The last axis of a robot has its motor inside a housing and its reducer in front. The piece between them is yours. Build rate: 300 a year.

Take the housing's front face as zero, forward positive. The housing is 192 across there, with a 144 mm bore and ten M8 threads on a 164 circle, at 30° steps with the places at 0° and 180° left free. Long screws come through the reducer's flange into them. That flange seats at +24; the reducer's tail, 148 across with an O-ring round it, reaches back to +15. The motor's flange is at −5: 95 mm pilot, 3 high, four M8 on a 115 circle. The motor has its own shaft seal. The input gear is 31 across.

The joint peaks at 1,500 N m, with about 450 N m of bending. Grease has to be pressed in behind the reducer from outside, and must not reach the motor. Splashes outside.

Three round fits share one axis, so it is a turned disc of C45, 192 across and 24 thick. Behind, a 5 mm spigot enters the housing's bore. Within it lies the motor's 95 mm pilot bore, 5.4 deep, so that an O-ring fits under the pilot. In front, a 148 recess 10 deep takes the reducer's tail with 1 mm to spare.

The web left between them is 13.6 thick, with a 44 mm hole for the input gear. The motor's threads are blind, so grease can't follow the screws.

The ten reducer screws only pass through and clamp the disc. At some 27 kN each and a friction of 0.12 they hold 10 × 27 × 0.12 × 82 mm = 2,660 N m, well over 1,500. At a free place in their ring a radial port runs in through the web to the centre.

The model, in build123d:

```python
"""Wrist adapter."""

import math
from dataclasses import dataclass
from build123d import *

LEAD = 0.8
SLIP = 0.1
GROOVE_H = 2.4
PITCH = {3: 0.5, 4: 0.7, 5: 0.8, 6: 1, 8: 1.25, 10: 1.5, 12: 1.75, 16: 2, 20: 2.5}
CLEAR = {3: 3.4, 4: 4.5, 5: 5.5, 6: 6.6, 8: 9, 10: 11, 12: 13.5, 16: 17.5}
SINK = {5: 10, 6: 11, 8: 14, 10: 17, 12: 20, 16: 26}
POINT, JIG_POINT = (math.tan(math.radians(90 - angle / 2)) for angle in (140, 118))  # height of a drill's point, per mm of radius: on the mill, and in a jig


@dataclass(frozen=True)
class Ring:
    """A ring of screws. It is symmetric about its first axis, on which a dowel may stand."""
    d: float
    size: int
    count: int
    angles: tuple = ()

    @property
    def points(self):
        return [polar(self.d / 2, a) for a in self.angles or [(k + 0.5) * 360 / self.count for k in range(self.count)]]

    @property
    def dowel(self):
        return [(-self.d / 2, 0)]


@dataclass(frozen=True)
class Reducer:
    """A cycloidal reducer, measured from its output face. steps: diameter and start of the case's nose, flange and tail; seal: the bore of the output face's O-ring;
    openings: where grease leaves the carrier beside the cranks."""
    length: float
    carrier: float
    bore: float
    steps: tuple
    case_ring: Ring
    out_ring: Ring
    dowel: int
    seal: float
    ratio: float
    openings: Ring = None

    nose = property(lambda r: r.steps[0][0])
    flange = property(lambda r: r.steps[1][0])
    tail = property(lambda r: r.steps[2][0])
    flange_from = property(lambda r: r.steps[1][1])
    flange_to = property(lambda r: r.steps[2][1])
    tail_groove = property(lambda r: r.length - 5)


@dataclass(frozen=True)
class Motor:
    """A servo motor with brake and encoder, measured from its flange face. centre: the DIN 332 thread in its shaft's end."""
    frame: float
    length: float
    cap: float
    flange: float
    pilot: float
    pilot_length: float
    ring: Ring
    shaft: float
    shaft_length: float
    centre: int
    sockets: tuple

    recess = property(lambda m: m.pilot_length + GROOVE_H)  # with an O-ring under the pilot
    journal = property(lambda m: m.shaft + 6)
    shoulder = property(lambda m: m.pilot_length + 1)  # where the journal ends


WRIST_MOTOR = Motor(100, 200, 30, 10, 95, 3, Ring(115, 8, 4), 19, 55, 6, ((50, -13, 180), (50, 13, 180)))
REDUCER_6 = Reducer(65, 128, 34, ((182, 6), (190, 23), (148, 56)), Ring(164, 8, 10, (30, 60, 90, 120, 150, 210, 240, 270, 300, 330)), Ring(72, 10, 8), 6, 44, 101)
TILT_FRONT = 122
TILT_NECK = 96
TILT_SPIGOT = 144
OUTPUT_6, MOTOR_6_X = 202, 117


def under(z, x=0, y=0):
    return Plane((x, y, z), (1, 0, 0), (0, 0, -1))


def front(x, y=0, z=0):
    return Plane((x, y, z), (0, 1, 0), (1, 0, 0))


def polar(r, angle):
    return r * math.cos(math.radians(angle)), r * math.sin(math.radians(angle))


def corners(points):
    """Each corner with the ways to its neighbours, and its radius."""
    spots = [Vector(*p[:2]) for p in points]
    for k, (p, spot) in enumerate(zip(points, spots)):
        yield spot, (spots[k - 1] - spot).normalized(), (spots[(k + 1) % len(spots)] - spot).normalized(), p[2] if len(p) > 2 else 0


def outline(points):
    runs = []
    for spot, a, b, r in corners(points):
        half = math.radians(a.get_angle(b)) / 2
        runs.append((spot + a * (r / math.tan(half)), spot + (a + b).normalized() * (r / math.sin(half) - r), spot + b * (r / math.tan(half)), r))
    edges = []
    for (start, middle, end, r), after in zip(runs, [*runs[1:], runs[0]]):
        if r:
            edges.append(Edge.make_three_point_arc(start, middle, end))
        if (after[0] - end).length > 1e-5:
            edges.append(Edge.make_line(end, after[0]))
    return Face(Wire(edges))


def spin(at, points, mode=Mode.ADD):
    """Revolves an outline of (radius, height) about the plane's normal."""
    section = Plane(at.origin, at.x_dir, at.x_dir.cross(at.z_dir)) * outline(points)
    return revolve(section, Axis(at.origin, at.z_dir), mode=mode)


@dataclass
class Holes:
    """Holes under a plane: "drill", "tap" or "ream". sink: a counterbore's diameter and depth; cone: a countersink; jig: drilled in a jig; fine: a pitch that isn't the coarse one."""
    name: str
    at: Plane
    points: list
    kind: str
    d: float
    depth: float
    blind: bool = True
    sink: tuple = ()
    cone: float = 0
    jig: bool = False
    fine: float = 0

    pitch = property(lambda h: h.fine or PITCH[h.d])

    @property
    def drill(self):
        return round(self.d - self.pitch, 1) if self.kind == "tap" else self.d - (0.1 if self.jig else 0.2) * (self.kind == "ream")

    @property
    def drill_depth(self):
        return self.depth + (2 * self.pitch if self.kind == "tap" else 2 * (self.kind == "ream" and not self.jig))

    def tools(self):
        r, pilot = self.d / 2, self.drill / 2
        over = 0.5 * self.jig
        mouth = [(self.sink[0] / 2, 0), (self.sink[0] / 2, -self.sink[1]), (r, -self.sink[1])] if self.sink else [(r, over)]
        if self.cone:
            mouth = [(self.cone / 2 + over, over), (mouth[0][0], mouth[0][0] - self.cone / 2), *mouth[1:]]
        floor = [(0, -self.depth)]
        if self.blind:
            floor = [(pilot, -z) for z in sorted({self.depth, self.drill_depth}) if pilot < r] + [(0, -self.drill_depth - (JIG_POINT if self.jig else POINT) * pilot)]
        tool = spin(Plane.XY, [(0, mouth[0][1]), *mouth, (r, -self.depth), *floor], Mode.PRIVATE)
        return [self.at.location * Pos(*p) * tool for p in self.points]


def tapped(name, at, ring, depth, **more):
    return Holes(name, at, ring.points, "tap", ring.size, depth, **more)


def cleared(name, at, ring, depth, sunk=0, **more):
    return Holes(name, at, ring.points, "drill", CLEAR[ring.size], depth, False, (SINK[ring.size], sunk) if sunk else (), **more)


def port_cuts(port, depth=62, d=8.5, blind=False, plug=10):
    return [Holes("grease way", port, [(0, 0)], "drill", d, depth, blind, jig=True), Holes("grease plug", port, [(0, 0)], "tap", plug, 1.5 * plug, jig=True)]


def machine(cuts):
    add([tool for cut in cuts for tool in cut.tools()], mode=Mode.SUBTRACT)


def eased(points):
    return [tuple(p)[:2] for spot, a, b, c in corners(points) for p in ((spot + a * c, spot + b * c) if c else (spot,))]


ADAPTER_T = OUTPUT_6 - REDUCER_6.flange_to - TILT_FRONT
ADAPTER_PORT = front(TILT_NECK, 0, 7.5)


def adapter_profile():
    rear, spigot, pilot, tail = MOTOR_6_X - TILT_FRONT, (TILT_SPIGOT - SLIP) / 2, WRIST_MOTOR.pilot / 2, REDUCER_6.tail / 2
    recess, floor = rear + WRIST_MOTOR.recess, OUTPUT_6 - REDUCER_6.length - 1 - TILT_FRONT
    return eased([(22, recess), (pilot, recess), (pilot, rear, 0.5), (spigot, rear, LEAD), (spigot, 0), (TILT_NECK, 0, 0.5), (TILT_NECK, ADAPTER_T, 1), (tail, ADAPTER_T, 1.2), (tail, floor), (22, floor)])


def adapter_cuts():
    return [cleared("reducer screws", under(0), REDUCER_6.case_ring, ADAPTER_T, jig=True), tapped("motor screws", under(MOTOR_6_X - TILT_FRONT), WRIST_MOTOR.ring, 13, jig=True), *port_cuts(ADAPTER_PORT, TILT_NECK - 20)]


profile = adapter_profile()
cuts = adapter_cuts()

with BuildPart() as part:
    spin(Plane.XY, profile)
    if cuts:
        machine(cuts)

result = part.part
```
